An oil tank slides up and down a column, 440 mm at 40 mm/s, on two upright rubber seals. Each seal leaves its sealing face at the bottom, springs out, and must be led back on without being nicked. Design the piece that does this, below the ear where the face ends. We need 120 a year, two per machine, one for each side.

Measure from the ear's sealing face, underside and outer edge. The ear is 304 stainless, 4 mm deep behind its face at the outer edge. The seal is 7 mm wide, from 6 mm inboard to 1 mm outboard of that edge. Free, it stands 2 mm behind the sealing face.

A hook on the tank passes 4.5 mm behind the face, and its side wall 1 mm outboard of the edge. The bed begins 10 mm inboard. Everything is wet with dielectric oil.

The seal needs a gentle slope that starts behind its free height and ends level with the sealing face. I make a small wedge, 24 mm long, welded under the ear. Its slope starts 3 mm behind the face, so the free seal, at 2 mm, passes the tip with 1 mm to spare. The rise of 3 mm in 24 mm is 7 degrees, and the rubber is squeezed over the last 16 mm.

The wedge is 4 mm thick at the top, like the ear, and 1 mm at the tip. Its flat back therefore stays 0.5 mm clear of the passing hook. At 9 mm wide it ends flush with the ear's outer edge, 1 mm from the hook's side wall, and stops 1 mm short of the bed.

It is 304 stainless like the ear, so it welds readily and has no rust to roughen the seal. The weld runs along the front and the outer edge of the joint, and both beads are ground flush with the ear, because one left proud in front would nick the seal. I have it fused 1.5 mm deep, since grinding leaves only that depth to hold the wedge, which bears no more than the squeezed rubber. The back gets no weld, since the hook passes it at 0.5 mm. It is sawn from flat bar and only the slope is milled. The section is the same across the width, so one part fits both sides.

The part in build123d (millimetres):

```python
"""Seal ramp.

x = 0 is the middle of its width, 4.5 mm from the ear's outer edge. y = 0 lies 2 mm in front of
the sealing face, and y grows toward the back. z = 0 is the ear's underside, and z points up.
"""

from functools import cache
from build123d import *

RIGHT = (1, 0, 0)
REAR = (0, 1, 0)
UP = (0, 0, 1)
SHEET = 2
BACK_HALF = 512
STRIP_W = 44
BATH_HALF = 550
TRACK_EDGE = BACK_HALF + STRIP_W
TRACK_LIP = 6
RAMP_X = (BATH_HALF - 3, TRACK_EDGE)
RAMP_L = 24


def about(half, middle=0):
    return middle - half, middle + half


def profile(plane, *outlines):
    """A sketch of outlines whose corners are (u, v) or (u, v, radius)."""
    with BuildSketch(plane) as sketch:
        for outline in outlines:
            corners = [corner[:2] for corner in outline]
            turn = sum(a[0] * b[1] - a[1] * b[0] for a, b in zip(corners, corners[1:] + corners[:1]))
            Polygon(*(corners if turn > 0 else corners[::-1]), align=None)
            for u, v, radius in (corner for corner in outline if len(corner) > 2 and corner[2]):
                fillet(sketch.vertices().sort_by_distance((u, v, 0))[0], radius)
    return sketch.sketch


def prism(axis, span, *outlines, mode=Mode.ADD):
    """Outlines in (y, z), (x, z) or (x, y), extruded over the span along "x", "y" or "z"."""
    plane, way = {"x": (Plane.YZ, RIGHT), "y": (Plane.XZ, REAR), "z": (Plane.XY, UP)}[axis]
    plane = Plane(Vector(way) * min(span), plane.x_dir, plane.z_dir)
    extrude(profile(plane, *outlines), max(span) - min(span), dir=way, mode=mode)


@cache
def make_seal_ramp():
    """Welded under the ear in front and at the outer edge only, 1.5 deep; both beads are ground flush."""
    with BuildPart() as ramp:
        prism("x", about((RAMP_X[1] - RAMP_X[0]) / 2), [(SHEET, 0), (TRACK_LIP - 1, -RAMP_L), (TRACK_LIP, -RAMP_L), (TRACK_LIP, 0)])
    return ramp.part


result = make_seal_ramp()
```
